The battery is a survey drone's heaviest item, so it is also the means of balancing the aircraft. Design the carrier that holds the pack and lets it be set fore and aft.

- Pack: 76 mm wide, 180 mm long, 66 mm high, 1.95 kg.
- Two hook-and-loop straps, 16 mm wide and 1.2 mm thick, hold it down.
- Datum: the line through two M3 clamp screws at x = -44.5 and 44.5; y aft. The screws come from above, and their 9.4 mm knobs stand beside the pack.
- The carrier rests on two rails along the screws' lines, between fences 98.6 mm apart. There are 3 mm free below it.
- The pack's middle must be settable from 76 mm ahead of the screws to 44 mm behind them, in steps of 15 mm.
- The pack pushes forward with 190 N in a hard landing, aft with 96 N at launch, and down with 73 N.
- 400 a year; light.

Straps alone would let 1.95 kg slide in a hard landing, so the carrier needs a positive stop at each end. A strip of 1.5 mm aluminium 5052-H32, laser-cut and bent up at both ends, gives base and stops in one piece. This alloy bends at a radius of one thickness.

The stops are 60 mm wide, 16 mm high and 181 mm apart, so the pack has 1 mm of play. With 190 N at half height, the base sees about 1,380 N mm. Its weakest section, beside the front window, has 37 mm of metal left, which gives about 100 MPa. The alloy yields at about 160 MPa or more.

The base is 98 mm wide where it runs between the fences. Nine pairs of 3.4 mm holes, 15 mm apart, give the required settings. Strap slots of 2 x 18 mm lie close to the pack's sides, 45 mm each way from its middle, so the straps pull straight down. Two windows of 44 x 64 mm take out weight under the pack.

The model, in CadQuery:

```python
"""Battery sled. Its ends are bent up at a radius of one thickness, and stop the pack both ways.

Here y counts aft from the pack's middle, not from the clamp screws, and z = 0 is the sled's underside.
"""

import cadquery as cq

BATTERY, BATTERY_STRAPS = (76, 180, 66), (-45, 45)
SLED_W, SLED_L, SLED_T, STOP_W, STOP_H = 98, BATTERY[1] + 1, 1.5, 60, 16
TRIM_HOLES = range(76, -45, -15)
CLAMP_X = 44.5
STRAP_W = 16
UP = (True, True, False)


def sled_plan(reach):
    """The sled from above, its end stops laid out to y = reach, as a block as high as the stops."""
    neck, wide = STOP_W / 2, SLED_W / 2
    front, rear = TRIM_HOLES[-1] - 6, TRIM_HOLES[0] + 6
    half = [(neck, -reach), (neck, -rear), (wide, front), (wide, rear), (neck, rear), (neck, reach)]
    plan = (
        cq.Workplane("XY")
        .polyline([*half, *((-x, y) for x, y in reversed(half))])
        .close()
        .extrude(STOP_H)
        .edges("|Z")
        .filter(lambda e: abs(e.Center().y) < SLED_L / 2)
        .fillet(2)
    )
    trim_holes = (
        cq.Workplane("XY")
        .pushPoints([(side * CLAMP_X, y) for y in TRIM_HOLES for side in (-1, 1)])
        .circle(1.7)
        .extrude(STOP_H)
    )
    strap_slots = (
        cq.Workplane("XY")
        .pushPoints([(side * (BATTERY[0] / 2 + 1), y) for y in BATTERY_STRAPS for side in (-1, 1)])
        .box(2, STRAP_W + 2, STOP_H, centered=UP)
        .edges("|Z")
        .fillet(0.6)
    )
    windows = (
        cq.Workplane("XY")
        .pushPoints([(0, -38), (0, 38)])
        .box(44, 64, STOP_H, centered=UP)
        .edges("|Z")
        .fillet(8)
    )
    return plan.cut(trim_holes).cut(strap_slots).cut(windows)


inside = (
    cq.Workplane("XY", origin=(0, 0, SLED_T))
    .box(2 * SLED_W, SLED_L, STOP_H, centered=UP)
    .edges("|X and <Z")
    .fillet(SLED_T)
)
sled = (
    cq.Workplane("XY")
    .box(2 * SLED_W, SLED_L + 2 * SLED_T, STOP_H, centered=UP)
    .edges("|X and <Z")
    .fillet(2 * SLED_T)
    .cut(inside)
    .intersect(sled_plan(SLED_L))
)

result = sled
```
